Plastic plates, 18.4 long, 11.6 wide and 2.3 thick, slide lengthwise from a feeder down to a pick-up point. Two pegs stick out 1.6 mm below each, on its centre line. You design the pair of runners that carry the plates' edges.

Datum: the running face at the lower end. The upper end is 295 mm away and 138 mm higher, cut plumb. The last 40 mm at the bottom must be level, and plates there are pushed only by those behind. Take friction as 0.25.

The runners stand 6 mm apart on either side of a floor bar, between side cheeks whose inner faces are 12 mm apart. Bar and cheeks will be cut to your curve, and M3 screws will clamp the stack crosswise. Quantity: 40 a year.

The spaces given leave 3 mm for each runner, so both are laser cut from 3 mm C45 plate with the curve in the cut profile. No bending is needed, and the two are identical.

From the bottom the underside runs 43 mm level, turns up on a 220 mm radius to 46 degrees, goes straight for 43 mm and eases back on 150 mm to 16 degrees. Even 16 degrees slides, since its tangent of 0.29 beats 0.25. The steep part pushes the level plates on. On these radii an 18.4 mm plate departs from the curve by only 0.2 to 0.3 mm.

The runner is 8 mm deep. On a 6 mm floor bar that leaves a 2 mm groove, 0.4 mm more than the pegs need. Four 3.4 mm holes, 3 mm above the underside, meet the middle of the bar.

The model, in CadQuery:

```python
"""Rail runner.

Drawn in the machine's axes: the brief's datum, the running face at the lower end, is at x = -267, z = 43.
The rail climbs toward -x, and y = 0 is its middle.
"""

import cadquery as cq
from math import asin, cos, radians, sin

M3_CLEAR = 3.4

PITCH = 19.6
PLASTIC_WIDE, PLASTIC_PEG = 11.6, 1.6  # the plate, with its two pegs underneath
BUSHING_X = -61
RIVET_X = BUSHING_X - 10 * PITCH
BED_H = 24
GROOVE_W = 6
STRIP_T = 5
TRACK_H = BED_H + STRIP_T
OVERLAY_T = 6  # thickness of the seat under the rail
OVERLAY_H = TRACK_H + OVERLAY_T
RAIL_START, RAIL_FLAT, RAIL_R1, RAIL_CLIMB, RAIL_RISE, RAIL_R2, RAIL_ENTRY = RIVET_X - 10, 43, 220, 46, 43, 150, 16
RAIL_W = round(PLASTIC_WIDE + 0.4)
RAIL_FLOOR = 8
CHEEK_T = 4
RAIL_GROOVE = PLASTIC_PEG + 0.4  # between the two runners


def on_runs(runs, s, lift):
    """How far out and up a point lies that is s along these (length, radius) runs and lift above them."""
    out, up, slope = 0, 0, 0
    for length, r in runs:
        step = max(min(s, length), 0)
        if r:
            out, up, slope = out + r * (sin(slope + step / r) - sin(slope)), up + r * (cos(slope) - cos(slope + step / r)), slope + step / r
        else:
            out, up = out + step * cos(slope), up + step * sin(slope)
        s -= length
    return out - lift * sin(slope), up + lift * cos(slope)


def rail_point(s, lift=0):
    """(x, z) at a distance s along the plate rail's underside, raised square to it by lift."""
    out, up = on_runs(RAIL_RUNS, s, lift)
    return RAIL_START - out, OVERLAY_H + up


RAIL_RUNS = [(RAIL_FLAT, 0), (RAIL_R1 * radians(RAIL_CLIMB), RAIL_R1), (RAIL_RISE, 0), (RAIL_R2 * radians(RAIL_CLIMB - RAIL_ENTRY), -RAIL_R2)]
CHEEK_SCREW_LENGTH = 20
CHEEK_SCREW_POINTS = [rail_point(s, (RAIL_FLOOR - RAIL_GROOVE) / 2) for s in (12, 125, 235, 328)]


def rail_band(high, y):
    """The S-curve of the plate rail, so high and between two y."""
    bend1 = RAIL_FLAT
    rise = bend1 + RAIL_RUNS[1][0]
    bend2 = rise + RAIL_RISE
    end = bend2 + RAIL_RUNS[3][0]
    # cut plumb, to meet the feeder's outlet: the underside stops right below the end of the top
    foot_slope = asin(sin(radians(RAIL_ENTRY)) * (1 + high / RAIL_R2))
    foot = bend2 + RAIL_R2 * (radians(RAIL_CLIMB) - foot_slope)
    return (
        cq.Workplane("XZ", origin=(0, y[1], 0))
        .moveTo(*rail_point(0))
        .lineTo(*rail_point(bend1))
        .threePointArc(rail_point((bend1 + rise) / 2), rail_point(rise))
        .lineTo(*rail_point(bend2))
        .threePointArc(rail_point((bend2 + foot) / 2), rail_point(foot))
        .lineTo(*rail_point(end, high))
        .threePointArc(rail_point((bend2 + end) / 2, high), rail_point(bend2, high))
        .lineTo(*rail_point(rise, high))
        .threePointArc(rail_point((bend1 + rise) / 2, high), rail_point(bend1, high))
        .lineTo(*rail_point(0, high))
        .close()
        .extrude(y[1] - y[0])
    )


# Clearance holes
screw_holes = (
    cq.Workplane("XZ", origin=(0, RAIL_W / 2 + CHEEK_T, 0))
    .pushPoints(CHEEK_SCREW_POINTS)
    .circle(M3_CLEAR / 2)
    .extrude(CHEEK_SCREW_LENGTH + 1)
)

runner = rail_band(RAIL_FLOOR, (GROOVE_W / 2, RAIL_W / 2)).cut(screw_holes)

result = runner
```
